This part keeps dirt out of a linear axis while a slide runs beneath and through it. x counts from one end of the axis's frame, which is 672 long.

- The frame's top has an opening 75 wide. Magnetic tapes, 6 wide, lie beside it, 42.3 either side of the middle, and hold the part down.
- It is clamped at both ends: from x −9 at one, up to x 671.5 at the other. The slot at x −9 has a flat floor 90 wide.
- The slide lifts it by 14.9 over two ramps, on bends of radius 105 and slopes of 17 degrees. This wave travels 500 mm with the slide; show it at x 395.
- The slide's lands pass on either side, 95 apart.
- Magnets on the slide draw it down again.
- 5000 km of travel, dry air, 1500 a year.

It has to bend at every pass, spring back flat and be drawn by magnets. Soft austenitic stainless steels fail the last point, but 301 becomes magnetic when it is rolled hard, and that also makes it a spring.

Thickness settles the stress: 0.1 bent to a radius of 105 gives 190 000 × 0.1 / (2 × 105) = 90 MPa, far below what hard 301 bears. Thicker band would also need more pull to lie down again.

At 89 wide it overlaps the opening by 7 on each side and covers most of both tapes. It keeps 3 from the lands and fits the slot.

The wave takes up about 3.5 more than the straight distance of 680.5, so I cut the blank to 684. It is a plain rectangle, cut by laser from band, and other strokes need only another length. Its bends are elastic: nothing is formed, and free of the slide it lies flat.

The model, in OpenSCAD:

```openscad
// Cover strip. Hard-rolled, and so magnetic, spring band with the wave that the slide carries along it; origin under the slide's middle.

$fn = 720;

STROKE = 500;
SLIDE_L = 162;
SLIDE_X = 395;
LEDGE_L = 9;
END_GAP = 0.5;
PROFILE_L = STROKE + SLIDE_L + LEDGE_L + 2 * END_GAP;
STRIP_W = 89;
STRIP_T = 0.1;
// the wave that the band takes up over the slide's two ramps; it ends under the covers on the slide's ends, 0.6 clear of them
LIFT = 14.9;
RAMP_R = 105;
RAMP_ANGLE = 17;
RAMP_STRAIGHT = (LIFT - (2 * RAMP_R + STRIP_T) * (1 - cos(RAMP_ANGLE))) / sin(RAMP_ANGLE);
RAMP_END = (2 * RAMP_R + STRIP_T) * sin(RAMP_ANGLE) + RAMP_STRAIGHT * cos(RAMP_ANGLE);  // where the band lies flat again
CLAMP_SLOT_DEPTH = 9.5;
STRIP_START = 0.5 - CLAMP_SLOT_DEPTH;
STRIP_END = PROFILE_L - 0.5;

function arc(centre, r, from, to) =
    let (steps = ceil($fn * abs(to - from) / 360))
    [for (i = [0:steps])
        let (a = from + (to - from) * i / steps)
        centre + r * [cos(a), sin(a)]];

function reverse(points) = [for (i = [len(points) - 1:-1:0]) points[i]];

// one face of the band from start to end, t above its underside
function wave(t) = concat(
    [[STRIP_START - SLIDE_X, t]],
    arc([-RAMP_END, RAMP_R + STRIP_T], RAMP_R + STRIP_T - t, 270, 270 + RAMP_ANGLE),
    arc([0, LIFT - RAMP_R], RAMP_R + t, 90 + RAMP_ANGLE, 90 - RAMP_ANGLE),
    arc([RAMP_END, RAMP_R + STRIP_T], RAMP_R + STRIP_T - t, 270 - RAMP_ANGLE, 270),
    [[STRIP_END - SLIDE_X, t]]
);

rotate([90, 0, 0])
    linear_extrude(STRIP_W, center = true)
        polygon(concat(wave(0), reverse(wave(STRIP_T))));
```
